Each side plate of an excavator's plate compactor carries half the boom's push down to two rubber mounts. 600 are needed a year.

Heights are from the ground, other positions from the unit's middle.
- Top: meets a flat plate at height 542, with the side plate's inner face upright and 182 out
- Mount seats: on the outer face, centred 156 out, at height 180 and 242 to the front and rear. They face outward and 15° downward. Each mount is 174 square with four M12 bolts at 146 centres.
- Load: each mount presses its seat with 10 kN and pushes 7.7 kN up along it.
- A motor and its hoses pass through the middle: keep 300 wide free up to height 390. The upper corners may be rounded to R80.
- A cross plate, 20 thick, braces each seat from inside.
- Panels between the side plates lean in 30°, to 208 out at the top.

The top must be upright and the seats tilted 15°, so the plate needs one change of direction. A bend in 20 mm S355 gives it without a weld across the load. Both legs are bent in one stroke, at an inside radius of 50 mm, the least for 20 mm S355 bent across the rolling direction. It stretches the outer face by 20 / (2 × 50 + 20) = 17%. A radius of 25 mm would stretch it by 20 / (2 × 25 + 20) = 29%, and S355 can crack from about 20%.

The arch between the legs is 310 mm wide and reaches height 403, with R80 corners. It leaves two legs 174 mm wide, the width of the mounts. Even without the cross plate, 10 kN acting 168 mm below the bend gives 1,680,000 / (174 × 20² / 6) = 145 MPa, which S355 carries.

The blank is laser cut with the rolling direction running up the plate, so that the bend lies across it. The 13.5 mm mount holes are drilled in a jig after bending, and the nearest lies 88 mm from the bend, so the bend can't pull them out of round. Above the bend the ends slope in by 30° with the panels, to 450 mm at the top, which leaves a 17 mm ledge outside the panels for their welds.

The part in FreeCAD (millimetres):

```python
"""Side plate. The origin is on its inner face, at height 357 and 182 out; x runs along the unit, y up and z outward."""

from math import radians, tan

import FreeCAD as App
import Part
from FreeCAD import Vector

PLATE = 20
M12_HOLE = 13.5
TOP_Z = 542
ISO_SIDE = 174
ISO_PITCH = 146
ISO_Y = 242
ISO_HOLES = [(u * ISO_PITCH / 2, v * ISO_PITCH / 2) for u in (-1, 1) for v in (-1, 1)]
FRAME_L = 2 * ISO_Y + ISO_SIDE
FRAME_TOP_L = 450
ORIGIN_Z = 357  # the plate is built from the top of the bend, 3.29 higher, and moved at the end
BEND_Z, BEND_R, BEND_K, LEAN, SLOPE = 360.29, 50, 0.43, 15, 30  # S355 can crack on a tighter radius
BEND_L = radians(LEAN) * (BEND_R + BEND_K * PLATE)
LEG_L, LEG_CLIP, ISO_DROP, SHOULDER_R = 267.71, 10, 167.71, 50
ARCH_W, ARCH_Z, ARCH_R = 2 * ISO_Y - ISO_SIDE, 403, 80


def corners(shape, y):
    """The edges through the plate's thickness at this y."""
    return [
        e for e in shape.Edges
        if abs(e.CenterOfMass.y - y) < 1e-3 and abs(e.CenterOfMass.z - PLATE / 2) < 1e-3
    ]


def side_blank():
    """The side plate in the flat; the bend runs from y = 0 down to -BEND_L."""
    top, foot, half = TOP_Z - BEND_Z, -BEND_L - LEG_L, FRAME_L / 2
    shoulder = top - (half - FRAME_TOP_L / 2) / tan(radians(SLOPE))

    arch_top = ARCH_Z - BEND_Z
    arch = Part.makeBox(ARCH_W, 2 * LEG_L, PLATE, Vector(-ARCH_W / 2, arch_top - 2 * LEG_L, 0))
    arch = arch.makeFillet(ARCH_R, corners(arch, arch_top))

    outline = [(-half, foot), (half, foot), (half, shoulder), (FRAME_TOP_L / 2, top), (-FRAME_TOP_L / 2, top), (-half, shoulder)]
    points = [Vector(x, y, 0) for x, y in outline]
    blank = Part.Face(Part.makePolygon(points + points[:1])).extrude(Vector(0, 0, PLATE))
    blank = blank.makeFillet(SHOULDER_R, corners(blank, shoulder))
    blank = blank.cut(arch)
    return blank.makeChamfer(LEG_CLIP, corners(blank, foot))


def bent(shape, share):
    """Takes the blank's line that lies this share of the way through the bend to its place."""
    moved = shape.translated(Vector(0, BEND_L * share, 0))
    return moved.rotated(Vector(0, 0, -BEND_R), Vector(1, 0, 0), LEAN * share)


def below(share):
    """The space below the blank's line that lies this share of the way through the bend."""
    corner = Vector(-FRAME_L, -BEND_L * share - 2 * LEG_L, -2 * PLATE)
    return Part.makeBox(2 * FRAME_L, 2 * LEG_L, 4 * PLATE, corner)


SIDE_HOLES = [(x + u, v - BEND_L - ISO_DROP) for x in (-ISO_Y, ISO_Y) for u, v in ISO_HOLES]

flat = side_blank().cut([Part.makeCylinder(M12_HOLE / 2, PLATE, Vector(x, y, 0)) for x, y in SIDE_HOLES])
legs = bent(flat.common(below(1)), 1)

slices = []
for share in (0, 0.5, 1):
    wires = flat.slice(Vector(0, 1, 0), -BEND_L * share)
    wires.sort(key=lambda w: w.CenterOfMass.x)
    slices.append([bent(w, share) for w in wires])

bends = [Part.makeLoft(list(through_bend), True) for through_bend in zip(*slices)]

part = flat.cut(below(0)).multiFuse(bends + legs.Solids)

result = part.translated(Vector(0, BEND_Z - ORIGIN_Z, 0))
Part.show(result)
```
